This piece carries the shaft and motor of a granule-throwing disc. 200 a year.

Datum: shaft axis, z = 0 on the housing's lower face, z up.
- The 8 mm shaft runs in two sealed 8 x 16 x 5 ball bearings. The upper one sits under a shaft shoulder at z 32; the lower one sits on a gear hub at z -5.
- The motor, 35 mm across, stands on z = 0, 32.4 mm along y. It has a 12 mm pilot, 2 mm long, and M3 threads 12.5 mm to each side in x. The gear centres must hold to about 0.05 mm.
- The housing has M3 inserts at (0, -35.5) and (±21, 46), and a 24.4 mm well round the shaft up to z 36.
- A gear cover closes against the underside at z -5. The gear is 55 mm across.

The disc turns at 1,300 rpm. A clump on it pulls sideways with about 27 N at z -28. Dust is corrosive.

Gear centres and shaft alignment both depend on where the bearings and motor sit, so I put all three in one piece of 6061, milled and anodised.

A 5 mm plate fills the space from z -5 to 0. Its outline is two joined circles, 30.5 mm radius round the gear and 20 mm round the motor, with three ears for the housing screws. From it rises a 24 mm tower to z 32.

The lower bearing seat takes the plate's full thickness, the upper one the tower's top. That puts the bearings 32 mm apart between centres. With 27 N acting 25.5 mm below the lower one, it carries 49 N and the upper 22 N, so 4 mm of wall round the seats is ample. The seats are 15.99 mm for a light press, and the 14 mm bore between them leaves a shoulder for each outer ring.

A 12 mm hole locates the motor's pilot.

CAD program (FreeCAD, mm):

```python
"""Drive plate, drawn with the shaft on the z axis and the housing's lower face at z = 50, where the brief has z = 0."""

import FreeCAD as App
import Part
from FreeCAD import Vector

BOTH = (1, -1)

CLEAR = {3: 3.4, 4: 4.5, 5: 5.5, 6: 6.6, 8: 9}
DRIVE_MODULE = 0.6
WHEEL_TEETH = 90
PINION_TEETH = 18
DRIVE_Y = DRIVE_MODULE * (WHEEL_TEETH + PINION_TEETH) / 2
PLATE_Z = 45
PLATE_T = 5
TOWER_D = 24
TOWER_TOP = 82
CASE_R = (30.5, 20)
SMALL_BEARING, SMALL_SEAT = (8, 10.6, 16, 5), 15.99  # 688 in M7
PLATE_BOLTS = [(0, -35.5), (21, 46), (-21, 46)]
DRIVE_BOLTS = [(s * 12.5, DRIVE_Y) for s in BOTH]


def barrel(d, z0, z1, place=(0, 0)):
    return Part.makeCylinder(d / 2, z1 - z0, Vector(place[0], place[1], z0))


PLATE_TOP = PLATE_Z + PLATE_T


def ear(root, tip, width):
    """A lug from root to a round end about tip."""
    along = (tip - root).normalize() * (width / 2)
    side = Vector(-along.y, along.x, 0)
    outline = Part.Wire([
        Part.LineSegment(root - side, tip - side).toShape(),
        Part.Arc(tip - side, tip + along, tip + side).toShape(),
        Part.LineSegment(tip + side, root + side).toShape(),
        Part.LineSegment(root + side, root - side).toShape(),
    ])
    return Part.Face(outline).extrude(Vector(0, 0, PLATE_T))


def gear_case():
    rims = [(Vector(0, 0, PLATE_Z), CASE_R[0]), (Vector(0, DRIVE_Y, PLATE_Z), CASE_R[1])]
    # each round's seam is turned to lie inside the other round
    wheel, pinion = [
        Part.makeCylinder(r, PLATE_T, c).rotated(c, Vector(0, 0, 1), turn)
        for (c, r), turn in zip(rims, (90, -90))
    ]
    ears = []
    for x, y in PLATE_BOLTS:
        root = Vector(0, DRIVE_Y if y > 0 else 0, PLATE_Z)
        ears.append(ear(root, Vector(x, y, PLATE_Z), 9))
    case = wheel.multiFuse([pinion] + ears).removeSplitter()

    # upright edges where the rims meet each other and the ears
    mid = Vector(0, 0, PLATE_T / 2)
    corners = [
        e for e in case.Edges
        if abs(e.CenterOfMass.z - PLATE_Z - PLATE_T / 2) < 0.01
        and any(abs((e.CenterOfMass - c - mid).Length - r) < 0.01 for c, r in rims)
    ]
    return case.makeFillet(3.5, corners)


outside, width = SMALL_SEAT, SMALL_BEARING[3]
plate = gear_case().fuse(barrel(TOWER_D, PLATE_TOP, TOWER_TOP)).removeSplitter()
plate = plate.cut(barrel(outside - 2, PLATE_Z, TOWER_TOP))
plate = plate.cut(barrel(outside, TOWER_TOP - width, TOWER_TOP))
plate = plate.cut(barrel(outside, PLATE_Z, PLATE_Z + width))
mouths = [
    e for e in plate.Edges
    if isinstance(e.Curve, Part.Circle)
    and abs(e.Curve.Radius - outside / 2) < 0.01
    and round(e.Curve.Center.z) in (PLATE_Z, TOWER_TOP)
]
plate = plate.makeChamfer(0.3, mouths)
plate = plate.cut(barrel(12, PLATE_Z, PLATE_TOP, (0, DRIVE_Y)))
for place in PLATE_BOLTS + DRIVE_BOLTS:
    plate = plate.cut(barrel(CLEAR[3], PLATE_Z, PLATE_TOP, place))

result = plate
Part.show(result)
```
